This piece closes the front of a sliding grill rack, stops it at the oven's face and holds its two grips.

- Datum: the middle of the piece's own axis; x across, y to the rear, z up.
- Two 5.2 mm frame wires butt against it from the rear at x = ±199.4, z = 0, and a 3.6 mm wire at x = 0, z = 0.8. All are stainless 304, welded on.
- The oven's mouth is 408 mm wide, with flat face beside it. The rack can shift 2 mm sideways.
- Grips: axes along y at x = ±226.75, z = 0. Each has a blind brass bush, M6 x 1, with its mouth at y = -28 and its floor at y = -46.
- Each grip must sit tight at that depth without straining its brittle plastic.
- Worst bending at each bush mouth: 3.7 N m, no permanent set.
- Up to 300 C at the oven, washed daily.
- Yearly need: 5,000.

The bare thread at the bush mouth is the weakest section. An M6 root is 4.77 mm across, so 3.7 N m gives 347 MPa. Soft 304 would yield, so the rod is bright-drawn 304 with at least 500 MPa of proof stress, which also welds to the frame.

It is 6.5 mm wire bent to a shallow U. The straight back reaches x = ±216.75, so at least 10 mm bears on the oven's face each side, even with the rack pushed over.

The ends are peeled and thread rolled before bending. Each thread is 21 mm long: 18 mm enters the bush and 3 mm stays bare, so the tip meets the floor before the shoulder meets the mouth. The clamping force then stays within rod and brass. A 0.8 mm chamfer starts the thread and leaves a 4.4 mm flat tip.

The bends have a 10 mm centre-line radius, and 15 mm of plain straight rod keeps them clear of the threads.

The model, in OpenSCAD:

```openscad
// Front rod. Closes the frame, stops the rack at the oven's face and carries the handles on its reduced M6 ends.

$fn = 96;

THREAD_D = 6;
THREAD_SHOWN = 3;
THREAD_ENGAGED = 18;
THREAD_LENGTH = THREAD_SHOWN + THREAD_ENGAGED;
RACK_WIDTH = 460;
ROD_D = 6.5;
ROD_BEND_R = 10;
ROD_CHAMFER = 0.8;  // starts the thread, and leaves a flat tip to bear on the insert's floor
NECK_REACH = 28;  // from the front rod's axis to the handle's neck
ROD_LEG = NECK_REACH + THREAD_ENGAGED;
HANDLE_X = (RACK_WIDTH - ROD_D) / 2;
eps = 0.01;

// Round wire bent to a U: its back lies along X and its legs point to -Y.
module bent_u(d, half_width, leg, radius) {
    back = 2 * (half_width - radius + eps);

    rotate([0, 90, 0])
        cylinder(d = d, h = back, center = true);

    for (side = [0, 1])
        mirror([side, 0, 0]) {
            translate([half_width - radius, -radius, 0])
                rotate_extrude(angle = 90)
                    translate([radius, 0])
                        circle(d = d);
            translate([half_width, -leg, 0])
                rotate([-90, 0, 0])
                    cylinder(d = d, h = leg - radius + eps);
        }
}

module threads() {
    r = THREAD_D / 2;
    top = THREAD_LENGTH + eps;

    for (x = [-HANDLE_X, HANDLE_X])
        translate([x, -ROD_LEG, 0])
            rotate([-90, 0, 0])
                rotate_extrude()
                    polygon([
                        [0, 0],
                        [r - ROD_CHAMFER, 0],
                        [r, ROD_CHAMFER],
                        [r, top],
                        [0, top]
                    ]);
}

module rod() {
    union() {
        bent_u(ROD_D, HANDLE_X, ROD_LEG - THREAD_LENGTH, ROD_BEND_R);
        threads();
    }
}

rod();
```
